Each end of a robot's upper arm tube needs a flange to fix it to a joint housing, under bending of up to 207 N m. With the housing's port face as z = 0, the port offers an 85 mm bore, twelve M4 threads on 98 mm from 0°, and a 3 mm dowel standing 3 mm out at radius 45.5 mm and 187.5°. The tube, 90 mm outside, ends at z = 12. Its 80 H7 socket is 37 mm deep, with twelve radial M5 screws 10 mm from the end, the first at 15°, and a notch for a 3 mm dowel at 0°, 2.5 mm from the end. Two plastic covers, 112.7 mm wide inside, rest at z = 8 on eight M2.5 screws at radius 51.8 mm, 15° either side of the 0° and 180° directions and of the 90° and 270° ones. Wires run through the middle. Make 4,000 a year.

A long spigot carries bending better than a ring of screws at the tube's end, so this flange reaches 36 mm into the socket. It is turned from 6061-T6, with the 84.92 mm port pilot and the 79.97 mm spigot on one axis.

The 66 mm bore leaves a 7 mm spigot wall, enough thread for the M5 screws. Through those twelve holes the bending stress is only about 10 MPa; stiffness matters more than strength.

The disc is 112 mm across, inside the covers, and 8 mm thick, which is the height where they rest. Its twelve M4 screws on 98 mm see at most 4 x 207 / (12 x 0.098) = 704 N each from bending, well under their preload. Their heads just clear the 90 mm neck. The cover threads go right through the disc, in the spaces between the M4 holes. A reamed hole in the spigot takes the dowel that clocks the tube.

The model, in CadQuery:

```python
"""Arm flange."""

import math
import cadquery as cq

PORT_BORE = 85
SEAM_KEY, KEY_AT, KEY_DEPTH = 3, 2.5, 3.5  # a dowel in each spigot clocks the seam
PLAY = 0.08
LEAD_IN = 0.5
SEAM_FIT = 0.03
PORT_CIRCLE, PORT_SCREWS, PORT_PILOT, PORT_DOWEL = 98, 12, 3, (45.5, 187.5)
PORT_CLEAR, DOWEL_HOLE, DOWEL_DEPTH = 4.5, 3.2, 4
UPPER_TUBE = 90
ARM_FLANGE, ARM_FLANGE_THICK, ARM_NECK = 112, 8, 12
SPIGOT, SPIGOT_LENGTH, ARM_BORE = 80, 36, 66
SEAM_SCREW, SEAM_AT, SEAM_SCREWS, SEAM_FIRST = 5, 10, 12, 15  # the tube is screwed to its flanges under the covers
COVER_SCREW = 2.5
COVER_SCREW_AT = 51.8
COVER_SCREW_WAYS = (15, 75)


def polar(radius, angle):
    return radius * math.cos(math.radians(angle)), radius * math.sin(math.radians(angle))


# flange, pilot, neck and spigot
flange = (
    cq.Workplane("XY")
    .circle(ARM_FLANGE / 2)
    .extrude(ARM_FLANGE_THICK)
    .edges("%CIRCLE")
    .chamfer(LEAD_IN)
)
pilot = (
    cq.Workplane("XY", origin=(0, 0, -PORT_PILOT))
    .circle((PORT_BORE - PLAY) / 2)
    .extrude(PORT_PILOT + ARM_FLANGE_THICK / 2)
    .faces("<Z")
    .edges()
    .chamfer(LEAD_IN)
)
neck = (
    cq.Workplane("XY")
    .circle(UPPER_TUBE / 2)
    .extrude(ARM_NECK)
    .faces(">Z")
    .edges()
    .chamfer(0.3)
)
spigot = (
    cq.Workplane("XY")
    .circle((SPIGOT - SEAM_FIT) / 2)
    .extrude(ARM_NECK + SPIGOT_LENGTH)
    .faces(">Z")
    .edges()
    .chamfer(1)
)
body = flange.union(pilot).union(neck).union(spigot)

# bore, broken at both ends
bore = (
    cq.Workplane("XY", origin=(0, 0, -PORT_PILOT - 1))
    .circle(ARM_BORE / 2)
    .extrude(PORT_PILOT + ARM_NECK + SPIGOT_LENGTH + 2)
)
body = body.cut(bore).edges("%CIRCLE").edges(cq.selectors.RadiusNthSelector(0)).chamfer(1)

# port screws and dowel
port = (
    cq.Workplane("XY")
    .polarArray(PORT_CIRCLE / 2, 0, 360, PORT_SCREWS)
    .circle(PORT_CLEAR / 2)
    .extrude(ARM_FLANGE_THICK)
)
dowel = (
    cq.Workplane("XY")
    .pushPoints([polar(*PORT_DOWEL)])
    .circle(DOWEL_HOLE / 2)
    .extrude(DOWEL_DEPTH)
)
body = body.cut(port).cut(dowel)

# threads for the covers
for way in COVER_SCREW_WAYS:
    covers = (
        cq.Workplane("XY")
        .polarArray(COVER_SCREW_AT, way, 360, 4)
        .circle(COVER_SCREW / 2)
        .extrude(ARM_FLANGE_THICK)
    )
    body = body.cut(covers)

# the threads in the spigot for the seam's radial screws
thread = (
    cq.Workplane("YZ", origin=(ARM_BORE / 2 - 0.5, 0, ARM_NECK + SEAM_AT))
    .circle(SEAM_SCREW / 2)
    .extrude((SPIGOT - ARM_BORE) / 2 + 1)
)
for k in range(SEAM_SCREWS):
    body = body.cut(thread.rotate((0, 0, 0), (0, 0, 1), SEAM_FIRST + 360 * k / SEAM_SCREWS))

# the hole of the dowel that clocks the seam
key = (
    cq.Workplane("YZ", origin=(SPIGOT / 2 - KEY_DEPTH, 0, ARM_NECK + KEY_AT))
    .circle(SEAM_KEY / 2)
    .extrude(KEY_DEPTH + 0.3)
)

result = body.cut(key)
```
